We need the clamping nut for an ER20 collet chuck. It presses the collet into its socket and, when unscrewed, must pull it out again.

Take the collet's front face as datum; the nut's face lies flush with it. Going back from there, the collet's head is a cone of 30° a side that grows to 21 mm across at 4.3 mm. A groove 17.4 mm across runs from 4.8 to 7.6 mm. The user fits the collet by hand; its head yields by a few tenths at most.

The holder's nose has an M25 x 1.5 thread, 14.5 mm long with its run-out. Its end is 11.2 mm behind the datum, and comes up to 6.8 mm behind the nut's face when a collet closes fully. Stay within 40 mm across and 20 mm long.

Tightening torque is 80 Nm, giving up to 29 kN along the axis. It spins at 12,000 rpm in coolant, so it must balance by itself. Yearly need: 3,000.

The pulling lip decides the inside. A concentric lip that holds the head would not let it in. This one is bored 20.95 mm, 1 mm off centre, so the collet enters tilted and one side then overlaps the head by 1 mm. The 23.4 mm recess in front gives the head room to tilt. The lip's back is 6.4 mm from the face, 0.4 mm clear of the nose at full closure.

Off-centre metal unbalances the nut by 2.7 g mm. Three holes, 1.5 mm across and 4.5 mm deep, in the back of the skirt cancel it and leave the face whole as a hoop round the seat.

It is turned from 20MnCr5 bar, thread and seat in one chucking, then case-hardened and the seat ground. The 30 mm hexagon leaves 1.9 mm over the thread relief, where 29 kN / 240 mm² gives about 120 MPa. The flats run out at 45° into a round 34 mm skirt.

The model, in CadQuery:

```python
"""Nut."""

from math import radians, tan
import cadquery as cq

GROOVE_R = 0.5  # corners of the inner grooves, against quench cracks
NOSE_D = 25
NUT_D, NUT_L, NUT_FACE_D, NUT_CHAMFER, NUT_EDGE = 34, 19, 29, 1.6, 0.5
HEX_AF, HEX_L = 30, 9.5
MOUTH_D, SEAT_L = 16.5, 3.2  # the 30 degree seat
RECESS_D = 23.4  # room for the collet's head to tilt in
LIP_D, LIP_OFFSET, LIP_FRONT, LIP_BACK = 20.95, 1, 5.4, 6.4  # eccentric lip, for heads of 21 to 21.2
TRIM_D, TRIM_DEPTH, TRIM_R, TRIM_SPREAD = 1.5, 4.5, 14.75, 15  # three holes that balance the lip
NUT_RELIEF_D, NUT_RELIEF_W = 26.2, 3
COLLET_D = 21
HEAD_CONE_L = 4.3
HEAD_ANGLE = 30
HEAD_SLOPE = tan(radians(HEAD_ANGLE))
MOUTH_L = HEAD_CONE_L - (COLLET_D - MOUTH_D) / 2 / HEAD_SLOPE
NUT_THREAD_END = -LIP_BACK - NUT_RELIEF_W


def head_r(z):
    """Radius of the collet's 30 degree head, and of its seat in the nut."""
    return COLLET_D / 2 - (z + HEAD_CONE_L) * HEAD_SLOPE


rim, thread, relief = NUT_D / 2, NOSE_D / 2, NUT_RELIEF_D / 2

# Face and skirt, then thread, relief, lip, recess and seat
nut = (
    cq.Workplane("XZ")
    .polyline([
        (MOUTH_D / 2, 0), (NUT_FACE_D / 2, 0), (rim, -NUT_CHAMFER),
        (rim, NUT_EDGE - NUT_L), (rim - NUT_EDGE, -NUT_L),
        (thread + NUT_EDGE, -NUT_L), (thread, NUT_EDGE - NUT_L),
        (thread, NUT_THREAD_END), (relief, NUT_THREAD_END), (relief, -LIP_BACK),
        (MOUTH_D / 2, -LIP_BACK), (MOUTH_D / 2, -LIP_FRONT), (RECESS_D / 2, -LIP_FRONT),
        (RECESS_D / 2, -SEAT_L), (head_r(-SEAT_L), -SEAT_L), (MOUTH_D / 2, -MOUTH_L),
    ])
    .close()
    .revolve(360, (0, 0, 0), (0, 1, 0))
    .edges("%CIRCLE")
    .filter(lambda e: min(abs(e.radius() - r) for r in (relief, RECESS_D / 2)) < 0.01)
    .fillet(GROOVE_R)
)

# The lip's bore lies off centre, so that the collet can be tilted in and out
lip_bore = (
    cq.Workplane("XY", origin=(LIP_OFFSET, 0, -LIP_BACK))
    .circle(LIP_D / 2)
    .extrude(LIP_BACK - LIP_FRONT + GROOVE_R)
)
nut = nut.cut(lip_bore)

# Balancing holes on the lip's wide side, in the back of the skirt: the face is the hoop that holds the seat
trim_holes = (
    cq.Workplane("XY", origin=(0, 0, -NUT_L))
    .polarArray(TRIM_R, 180 - TRIM_SPREAD, 2 * TRIM_SPREAD, 3)
    .circle(TRIM_D / 2)
    .extrude(TRIM_DEPTH)
)
nut = nut.cut(trim_holes)

# Six flats for a 30 mm spanner, which run out at 45 degrees
flat = (
    cq.Workplane("XZ")
    .polyline([(HEX_AF / 2, 0), (HEX_AF / 2, -HEX_L), (HEX_AF, -HEX_L - HEX_AF / 2), (HEX_AF, 0)])
    .close()
    .extrude(rim, both=True)
)
for i in range(6):
    nut = nut.cut(flat.rotate((0, 0, 0), (0, 0, 1), 60 * i))

result = nut
```
